Two nitrogen pipes run along the base of an oven cabinet, above its floor. This part holds them up at one point; each cabinet has two such points. Datum: floor surface, midway between the pipes; x across the pipes, z up, mm.

- Floor: 1 mm galvanised sheet, to which the part is fixed for good before the cabinet is fitted out.
- Pipes: 10 mm stainless, axes at x ±32, z 51.
- Each is held by a bought clip whose seat is 5 below the pipe's axis. The clip's M5 screw sits 15 from the pipe, toward the middle, and is driven from above.
- The pipes weigh less than 1 kg together.
- An upright plate stands at x 88.
- Dry cabinet air near room temperature. 240 a year.

The clips need a flat seat at z 46 with threads at x ±17, above a floor that is only 1 mm thick. A hat section gives both from one strip: a top 60 mm wide along the pipes, two upright sides, and 18 mm feet that spread the load on the floor and can be welded to it. It is 124 mm long across the pipes and stays 26 mm clear of the upright plate.

The load is trivial, so thickness follows from the threads. Sheet of 2 mm takes M5 rivet nuts in countersunk 7 mm holes. Their heads lie flush, the clips sit flat, and the screws need no spanner underneath.

Galvanised DX51D matches the floor and needs no paint. The blank is laser-cut and folded, and the nut seats are drilled in a jig.

CAD program (OpenSCAD, mm):

```openscad
// Pipe stand.

$fn = 96;

RIVET_NUT = [7, 7.9];  // M5: hole, sunk head
UNDERSIDE = 100;
SKIN = 1;
PAD_T = 8;
TUBE = 40;
WALL = 2;
BASE_Z = UNDERSIDE + PAD_T + TUBE / 2;
FLOOR_Z = BASE_Z + TUBE / 2;
METER_X = [40, 104];
PIPE = 10;
LINE_Z = 200;
CLIP_UP = PIPE / 2;  // a tube's axis over the seat of its clip
CLIP_OUT = 15;       // the screw beside it
STAND = [124, 60, 18];  // under the two nitrogen pipes: length, top, feet
TRAY_T = 2;

length = STAND[0];
top = STAND[1];
foot = STAND[2];
high = LINE_Z - CLIP_UP - (FLOOR_Z + SKIN);
nut_x = (METER_X[1] - METER_X[0]) / 2 - CLIP_OUT;
eps = 0.01;

// Countersunk hole for a rivet nut, down from z = 0.
module nut_seat() {
    hole = RIVET_NUT[0];
    head = RIVET_NUT[1];
    sink = (head - hole) / 2;
    translate([0, 0, -2 * WALL])
        cylinder(d = hole, h = 2 * WALL + eps);
    translate([0, 0, -sink])
        cylinder(r1 = hole / 2, r2 = head / 2 + eps, h = sink + eps);
}

// All that lies under the sheet's upper face, or under a face that is inset from it.
module under_face(inset = 0) {
    outer = 2 * TRAY_T - inset;
    inner = TRAY_T + inset;
    side = top / 2 - inset;
    end = top / 2 + foot + 20;
    offset(r = -inner) offset(r = inner + outer) offset(delta = -outer)
        polygon([
            [-end, -20], [end, -20],
            [end, TRAY_T - inset], [side, TRAY_T - inset],
            [side, high - inset], [-side, high - inset],
            [-side, TRAY_T - inset], [-end, TRAY_T - inset]
        ]);
}

// The section of the bent sheet.
module folded() {
    intersection() {
        difference() {
            under_face();
            under_face(TRAY_T);
        }
        translate([-top / 2 - foot, -1])
            square([top + 2 * foot, high + 2]);
    }
}

module hat() {
    difference() {
        rotate([90, 0, 90])
            linear_extrude(height = length, center = true)
                folded();
        for (x = [-nut_x, nut_x])
            translate([x, 0, high])
                nut_seat();
    }
}

hat();
```
